- Two of these form the joint between a fixed pedestal and the bearing housing above it. The joint must come apart so that housing and column lift off together.
- One sits on the end of a 140 × 5 mm tube, the other under the shoulder of a housing of 140 mm outside diameter.
- Datum: the common axis. The housing's pilot, 120 mm in diameter, passes through both.
- Under the lower one, three ribs 8 mm thick stand at 60, 180 and 300 degrees and reach 118 mm from the axis.
- Load: 2.6 kN·m of bending from any direction.
- 120 a year.

Making both halves alike gives one drawing and one drilling jig. Each is a 250 mm disc of S235, laser-cut, with a 120.4 mm bore that lets the pilot through.

Six M12 bolts sit on a 210 mm circle, in 13.5 mm holes at 30 degrees and every 60 from there, so they fall between the ribs. The most loaded bolt carries 2 × 2,600 / (6 × 0.105) = 8.3 kN.

That force acts 35 mm outside the tube and bends a 73 mm wide strip of the plate. At 15 mm thick the stress is about 105 MPa without help from ribs, which the upper flange lacks. At 10 mm it would be about 235 MPa, the steel's yield, with nothing in hand.

The model, in build123d:

```python
"""Slew flange."""

from math import cos, radians, sin
from build123d import *

CLEAR = {4: 4.5, 5: 5.5, 6: 6.6, 8: 9.0, 10: 11.0, 12: 13.5, 16: 17.5}  # ISO 273 medium
FIT_UP = 0.4  # play of the housing's pilot in the bore
FLANGE_T = 15
FLANGE_BOLTS = 6
SLEW_FLANGE_D = 250
SLEW_PCD = 210
SLEW_PHASE = 30
SLEW_PILOT = 120


def polar(radius, count, phase=0):
    return [(radius * cos(radians(phase + 360 * k / count)), radius * sin(radians(phase + 360 * k / count))) for k in range(count)]


def holes(diameter, points):
    """Round holes in the sketch that is open."""
    with Locations(*points):
        Circle(diameter / 2, mode=Mode.SUBTRACT)


SLEW_BOLTS = polar(SLEW_PCD / 2, FLANGE_BOLTS, SLEW_PHASE)
outside = SLEW_FLANGE_D
inside = SLEW_PILOT + FIT_UP
thick = FLANGE_T
bolt = 12
points = SLEW_BOLTS

with BuildPart() as part:
    with BuildSketch():
        Circle(outside / 2)
        Circle(inside / 2, mode=Mode.SUBTRACT)
        holes(CLEAR[bolt], points)
    extrude(amount=thick)

result = part.part
```
